- One at each end of an AAA cell in a toy: 600,000 a year. The same piece should serve both ends; a coil spring is soldered to one of them.
- Datum: the cell's axis, positive toward the open side of its bay.
- Holds on a plastic end wall, 1.17 mm thick at -3.5 mm and thinning to 0.96 mm at its free edge, +6.9 mm.
- Ribs on the cell's side of the wall leave a slot 7.2 mm wide. They stand 0.73 mm above the wall's face, which is 0.4 mm above a contact 0.3 mm thick, so that a reversed cell doesn't connect.
- A lead is soldered on behind the wall.
- Current up to 0.5 A; the spring pushes with about 3.4 N.
- Pushed in by hand from the open side, without screws or glue.

Pushing it on from the open side suggests a clip folded over the wall's free edge. It is stamped from 0.3 mm phosphor bronze, which conducts, springs and solders, and then plated with nickel.

The legs are 7 mm wide and stand 0.8 mm apart near their tips, so the wall opens them by about 0.36 mm. Over some 10.5 mm of leg that stresses them to only some 80 MPa, and they press with less than 1 N. This is too little to hold against a tug at the lead. The edges therefore have barbs that stand out by 0.3 mm, with a long ramp to lead in and a steep one to hold. Those on the cell's side bite 0.2 mm into the ribs.

With square tips the clip wouldn't start on the wall with a straight push: its mouth would be 0.16 mm narrower than the free edge. The tag leads the outer leg over, but a square leg on the cell's side would catch. The inside of that leg's tip therefore has a bevel 0.2 mm deep and 0.4 mm long, pressed in before the strip is folded. It leaves 0.1 mm of metal at the tip and widens the mouth to 1.0 mm, 0.04 mm more than the edge. That is little to spare. A clip that is bent narrower starts when its tag is leaned on the wall: the outer leg gives 0.1 mm at about 0.4 N.

The fold has an inside radius of 0.6 mm, twice the thickness, so the strip doesn't crack.

The solder tag is 2 mm wide with a 0.8 mm hole. It leans 12 degrees away from the wall, so the iron doesn't touch the plastic. Its heat still runs along the strip to the leg's tip, which presses on the wall, so the joint must be made quickly.

CAD program (build123d, mm):

```python
"""Cell contact. A barbed clip that grips a wall of the bay, with a solder tag on its outer leg; origin on the cell's axis, in the middle of that wall."""

import math
from build123d import *

STRIP = 0.3
CLIP_BEND = 0.6
CONTACT_HALF = 3.5
CLIP_BACK, CLIP_TIP, CLIP_ROOT, CLIP_MOUTH = 7.2, -3.5, 0.65, 0.4  # from the cell's axis; half the gap between the legs, which spring open on the wall
BARB = 0.3
BARB_AT = 3.2
BEVEL_DEEP, BEVEL_LONG = 0.2, 0.4  # inside the tip of the leg on the cell's side
TAG_LONG, TAG_WIDE, TAG_BEND, TAG_HOLE_D = 2.6, 2, 12, 0.8  # the solder tag stands off the wall
SIDES = (1, -1)  # the clip's two legs
FAR = 60


def polar(centre, radius, angle):
    return centre[0] + radius * math.cos(math.radians(angle)), centre[1] + radius * math.sin(math.radians(angle))


def outline(points):
    """A face through (u, v) or (u, v, corner radius)."""
    with BuildSketch() as face:
        with BuildLine():
            Polyline(*[p[:2] for p in points], close=True)
        make_face()
        for u, v, radius in [p for p in points if len(p) > 2]:
            fillet(face.vertices().sort_by_distance((u, v, 0))[0], radius)
    return face.sketch


def both_sides(points):
    """An outline from its half at +u."""
    return [*points, *[(-p[0], *p[1:]) for p in reversed(points) if p[0]]]


def prism(plane, face, start, end):
    with BuildPart() as body:
        with BuildSketch(plane.offset(start)):
            add(face)
        extrude(amount=end - start, dir=plane.z_dir)
    return body.part


def along_z(points, start, end):
    return prism(Plane.XY, outline(points), start, end)


def barb_line():
    """Along the leg, and out from its edge: a long ramp leads in, a steep one holds."""
    return [(BARB_AT - 1.5, 0), (BARB_AT - 0.3, BARB), (BARB_AT, BARB), (BARB_AT + 0.1, 0)]


def tag_line():
    return [(0, -TAG_WIDE / 2), (TAG_LONG, -TAG_WIDE / 2, 0.6), (TAG_LONG, TAG_WIDE / 2, 0.6), (0, TAG_WIDE / 2)]


def tag_plane():
    """On the tag's inner face, from where it leaves the leg; its x runs along the tag."""
    return Plane((0, CLIP_TIP, CLIP_MOUTH), x_dir=(0, *polar((0, 0), 1, 180 - TAG_BEND)), z_dir=(0, *polar((0, 0), 1, 90 - TAG_BEND)))


def lead_in():
    """The bevel that leads the leg on the cell's side over the wall's free edge, as the tag leads the other."""
    lean = (CLIP_ROOT - CLIP_MOUTH) / (CLIP_BACK - CLIP_TIP)
    return [(CLIP_TIP, -CLIP_MOUTH - BEVEL_DEEP), (CLIP_TIP + BEVEL_LONG, -CLIP_MOUTH - BEVEL_LONG * lean)]


def side(grow):
    return [(CLIP_TIP, CLIP_MOUTH + grow), *[(CLIP_BACK + grow, way * (CLIP_ROOT + grow), CLIP_BEND + grow) for way in SIDES], (CLIP_TIP, -CLIP_MOUTH - grow)]

with BuildPart() as part:
    with BuildSketch(Plane.YZ):
        add(outline(side(STRIP) + lead_in() + side(0)[-2::-1]))  # the bevel takes the place of one inner corner
    extrude(amount=CONTACT_HALF + BARB, both=True)
    add(along_z(both_sides([(CONTACT_HALF, -FAR), *[(CONTACT_HALF + out, y) for y, out in barb_line()], (CONTACT_HALF, FAR)]), -FAR, FAR), mode=Mode.INTERSECT)
    with BuildSketch(tag_plane()):
        add(outline(tag_line()))
        with Locations((TAG_LONG - TAG_WIDE / 2, 0)):
            Circle(TAG_HOLE_D / 2, mode=Mode.SUBTRACT)
    extrude(amount=STRIP)

result = part.part
```
